We need a frame for the handle window of an indoor circuit breaker, 60,000 a year. It fits from the front into a cover panel 2 mm thick, whose face is at depth 91. The panel's opening runs from x −21.1 to 21.1 and from height 55.3 to 94.9.

Behind it, a handle turns about an axis at height 75.5, depth 56.5, from 15.5° above square to 16.5° below. Its grip is 16.4 mm wide. Its curved skirt is 19 mm wide with an outer radius of 37.5, and lies on a sliding shield 22 mm wide with a radius of 36.2. The frame must keep both from coming forwards.

A 5 mm test button at (16.3, 59.5) ends at depth 94.7 and moves 3.6 mm inwards. Its flange, with its front at depth 91.2, must stay captive. A padlock device hooks in just below the window.

Four clips hold this frame, so it needs a plastic that bends: injection-moulded, flame-retardant polycarbonate, with two slides for the barbs.

The clips hook 0.3 mm behind the panel. Rooted at the panel's face they would be only 2.4 mm long to the barb and strain by 1.5 × 1.15 × 0.3 / 2.4² = 9%. Slots in the outer wall free another 2 mm, which brings this down to 1.5 × 1.15 × 0.3 / 4.4² = 2.7%.

The window is 17.6 mm wide. The grip passes with 0.6 mm a side, while the skirt is caught by 0.7 mm and the shield, beside the skirt's 19.8 mm wide hollow, by 1.1 mm on each side. The underside is hollowed to radii 0.3 and 0.2 mm larger than theirs, so they slide freely as long as the frame sits centrally.

The clips don't centre it sideways. They end at x ±18.5 and the panel's opening at ±21.1, so with clips alone the frame could shift until it rubs on the button, 0.2 mm away, and on the skirt, 0.4 mm away. Each side wall therefore has a rib inside it, 1.2 mm thick, from height 89 to 93, with its outer face at x ±21.05 and its end at depth 89.5. In front of the panel's face the rib is filled out to the wall, which starts at x ±21.1, because a gap of 0.05 mm can't be moulded. The two ribs centre the frame in the opening within 0.05 mm, the same play as the clips have in height. That play also lets the frame turn slightly, which adds 29.5 × 0.05 / 18.5 = 0.08 mm at the button and makes 0.13 mm. The button's hole narrows inwards by 0.5° a side, which leaves 0.2 − 4.8 × tan 0.5° = 0.16 mm at its tightest, so the frame just stays clear of the button.

A ring round the 5.4 mm button hole ends at depth 91.2 and stops the flange. It is cut away at the bottom to leave the clip there free. The front is a shallow dome with 1.4 mm walls, the sill slopes by 13°, and a 2.8 mm slot below it takes the padlock device.

The part in build123d (millimetres):

```python
"""Surround, lying on its back: X across, Y height, Z depth, which counts forwards."""

from math import radians, tan
from build123d import *

WIDTH = 105
HEIGHT = 160
WALL = 2
DRAFT = 0.5
FIT = 0.1
HALF = WIDTH / 2
CUT = Mode.SUBTRACT
PANEL_Z = 91
SURROUND_X, SURROUND_Y, SURROUND_Z, SURROUND_WALL = 22.5, (54.2, 96), (93.7, 96), 1.4
WINDOW_X = 8.8
WINDOW_Y = (59, 91.7)
CLIP_X = 16
CLIP_Y = (55.3, 94.9)
SILL_SLOPE = 13
CLIP_SLOT = (3.6, 93)
GUIDE_X, GUIDE_Y, GUIDE_Z = (19.85, 21.05), (89, 93), 89.5  # ribs that centre it in the panel's opening
BUTTON = (16.3, 59.5)
BUTTON_D = 5
YOKE_PIVOT = Vector(75.5, 56.5)
SHIELD_R = (35, 36.2)
SHIELD_X = 11
SKIRT_R = (36.4, 37.5)
SKIRT_X = 9.5
END_VIEW = Plane.XZ.rotated((0, 0, 180))  # looks along the height of a case piece


def extruded(sketch, start, end, mode=Mode.ADD, plane=Plane.XY, taper=0):
    """Extrudes a sketch from one level over the plane to another."""
    solids = extrude(sketch.sketch, abs(end - start), dir=(0, 0, 1), mode=Mode.PRIVATE).solids()
    if taper:
        solids = [s.draft(s.faces().filter_by(Plane.XY, reverse=True), Plane.XY, taper) for s in solids]
    add([plane.offset(start).location * (s if end > start else s.mirror(Plane.XY)) for s in solids], mode=mode)


def drafted(sketch, start, end, mode=Mode.ADD, plane=Plane.XY):
    """A moulded boss or pocket, which narrows towards its end."""
    extruded(sketch, start, end, mode, plane, DRAFT)


def rect(x0, x1, y0, y1, r=0, mode=Mode.ADD):
    with Locations(((x0 + x1) / 2, (y0 + y1) / 2)):
        size = abs(x1 - x0), abs(y1 - y0)
        RectangleRounded(*size, r, mode=mode) if r else Rectangle(*size, mode=mode)


def bands(centres, half, y0, y1, r=0, mode=Mode.ADD):
    for x in centres:
        rect(x - half, x + half, y0, y1, r, mode)


def discs(d, *centres, mode=Mode.ADD):
    with Locations(*centres):
        Circle(d / 2, mode=mode)


def outline(*points, r=0, mode=Mode.ADD):
    with BuildSketch(mode=Mode.PRIVATE) as shape:
        Polygon(*points, align=None)
        if r:
            fillet(shape.vertices(), r)
    add(shape.sketch, mode=mode)


def both(x):
    return -x, x


def dome(inset):
    (low, high), (edge, crown) = SURROUND_Y, SURROUND_Z
    r = (SURROUND_X**2 + (crown - edge) ** 2) / (2 * (crown - edge))
    with BuildPart(mode=Mode.PRIVATE) as solid:
        with BuildSketch(mode=Mode.PRIVATE) as sketch:
            rect(*both(SURROUND_X - inset), low + inset, high - inset, r=0.5)
        extruded(sketch, PANEL_Z, crown + 1, taper=2)
        with BuildSketch(mode=Mode.PRIVATE) as sketch:
            discs(2 * (r - inset), (0, crown - r))
        extruded(sketch, 0, HEIGHT, Mode.INTERSECT, END_VIEW)
    return solid.part


def windows(mode=Mode.ADD):
    (low, high), crown, back = WINDOW_Y, SURROUND_Z[1], 85
    with BuildPart(mode=Mode.PRIVATE) as openings:
        with BuildSketch(mode=Mode.PRIVATE) as sketch:
            rect(*both(WINDOW_X), low, high)
        drafted(sketch, crown, back)
        with BuildSketch(mode=Mode.PRIVATE) as sketch:  # sloping sill
            outline((low, crown), (low, back), (low + (crown - back) * tan(radians(SILL_SLOPE)), back))
        extruded(sketch, *both(HALF), CUT, Plane.YZ)
        with BuildSketch(mode=Mode.PRIVATE) as sketch:
            rect(*both(WINDOW_X), SURROUND_Y[0] + 1.2, low - 0.8)  # slot for a padlock device
            discs(BUTTON_D + 0.4, BUTTON)
        drafted(sketch, crown, back)
    add(openings.part, mode=mode)


def clip_slots(mode=Mode.ADD):
    """Free the surround's clips from its wall, so that they can bend."""
    with BuildSketch(mode=Mode.PRIVATE) as sketch:
        for y in SURROUND_Y:
            bands(both(CLIP_X), CLIP_SLOT[0], y - SURROUND_WALL - 0.2, y + SURROUND_WALL + 0.2)
    drafted(sketch, PANEL_Z, CLIP_SLOT[1], mode)


low, (edge, crown), wall = SURROUND_Y[0], SURROUND_Z, SURROUND_WALL
with BuildPart() as surround:
    add(dome(0))
    add(dome(wall), mode=CUT)
    with BuildSketch(mode=Mode.PRIVATE) as sketch:  # window frame; its lips keep handle and shield from coming forwards
        rect(*both(SKIRT_X + 0.4 + wall), low + wall + FIT, WINDOW_Y[1] + wall)
    drafted(sketch, crown - 1, 86)
    with BuildSketch(mode=Mode.PRIVATE) as sketch:
        discs(BUTTON_D + 2.6, BUTTON)
        rect(0, HALF, 0, BUTTON[1] - 1.8, mode=CUT)
    drafted(sketch, edge + 0.3, PANEL_Z + 0.2)
    for s in both(1):
        with BuildSketch(mode=Mode.PRIVATE) as sketch:  # root of the centring rib, filled out to the wall
            rect(s * GUIDE_X[0], s * (SURROUND_X - 1), *GUIDE_Y)
        extruded(sketch, PANEL_Z, edge)
        with BuildSketch(mode=Mode.PRIVATE) as sketch:  # its end, which stands in the panel's opening
            rect(s * GUIDE_X[0], s * GUIDE_X[1], *GUIDE_Y)
        drafted(sketch, PANEL_Z, GUIDE_Z)
    clip_slots(CUT)
    for y, s in zip(CLIP_Y, (1, -1)):
        for x in both(CLIP_X):
            with BuildSketch(mode=Mode.PRIVATE) as sketch, Locations((y, PANEL_Z - WALL)):  # clips
                outline(*[(s * a, b) for a, b in ((0.05, 0), (-0.3, 0), (-0.3, -0.4), (0.4, -1.6), (1.1, -1.6), (1.2, 5), (0.05, 5))])
            extruded(sketch, x - 2.5, x + 2.5, plane=Plane.YZ)
    windows(CUT)
    with BuildSketch(mode=Mode.PRIVATE) as sketch:
        discs(2 * SHIELD_R[1] + 0.4, YOKE_PIVOT)
    extruded(sketch, *both(SHIELD_X + 1), CUT, Plane.YZ)
    with BuildSketch(mode=Mode.PRIVATE) as sketch:
        discs(2 * SKIRT_R[1] + 0.6, YOKE_PIVOT)
    extruded(sketch, *both(SKIRT_X + 0.4), CUT, Plane.YZ)

result = surround.part
```
